The power electronics of a 24 V cart sit on one plate at the bottom of a box 556 x 316 mm inside. From the plate's centre (x, y in mm), two motor controllers sit at (0, -90) and (-160, -90) with four M4 screws each, 132 x 60 apart. A lift controller sits at (20, 40), with two M4 screws 116 apart. Contactors at (200, -45) and (135, -105), and fuses at (190, 10), (140, 75) and (110, -25), have two M4 screws each, 64 apart. A circuit board at (-150, 30) stands on six M3 pillars, at x 0 and ±80, y ±45. The box has M5 bolts at (±252, ±132), with spacers. The controllers give off heat, and the plate's back can't be reached once it is in. Twenty a year.

Nobody can hold a nut behind the plate, so every unit is screwed into threads in the plate itself. That sets the thickness: 5 mm gives an M4 screw seven turns of thread. Aluminium 5052 also spreads the controllers' heat over the whole plate, and at this size it weighs only about 2 kg.

The plate is 530 x 290 mm, which leaves 13 mm to the box's walls all round, so it goes in freely. The corners have a 6 mm radius.

A laser cuts outline and holes in one setting, so the units' places are right without marking out. There are 20 holes for M4 and six for M3, all tapped, and four clear holes of 5.5 mm at the corners for the box's bolts. It stays flat, with no folds.

The model, in CadQuery:

```python
"""Mounting panel."""

import cadquery as cq


def spread(middles, holes):
    return [(x + u, y + v) for x, y in middles for u, v in holes]


PANEL = (530, 290)
PANEL_T = 5
PANEL_BOLTS = [(x, y) for x in (-252, 252) for y in (-132, 132)]
CONTROLLER_AT, CONTROLLER_HOLES = [(0, -90), (-160, -90)], [(x, y) for x in (-66, 66) for y in (-30, 30)]
CONTACTOR_AT, FUSE_AT, BOARD_FUSE_AT, LIFT_FUSE_AT, UNIT_HOLES = [(200, -45), (135, -105)], (190, 10), (140, 75), (110, -25), [(-32, 0), (32, 0)]
LIFT_UNIT_AT, LIFT_UNIT_HOLES = (20, 40), [(-58, 0), (58, 0)]
PANEL_SCREWS = spread(CONTROLLER_AT, CONTROLLER_HOLES) + spread([*CONTACTOR_AT, FUSE_AT, BOARD_FUSE_AT, LIFT_FUSE_AT], UNIT_HOLES) + spread([LIFT_UNIT_AT], LIFT_UNIT_HOLES)
BOARD_AT = (-150, 30)
BOARD_HOLES = [(x, y) for x in (-80, 0, 80) for y in (-45, 45)]

plate = (
    cq.Workplane("XY")
    .rect(*PANEL)
    .extrude(-PANEL_T)
    .edges("|Z")
    .fillet(6)
    .faces(">Z")
    .workplane(origin=(0, 0, 0))
    .pushPoints(PANEL_BOLTS)
    .hole(5.5)
    .pushPoints(PANEL_SCREWS)
    .hole(4)
    .pushPoints(spread([BOARD_AT], BOARD_HOLES))
    .hole(3)
)

result = plate
```
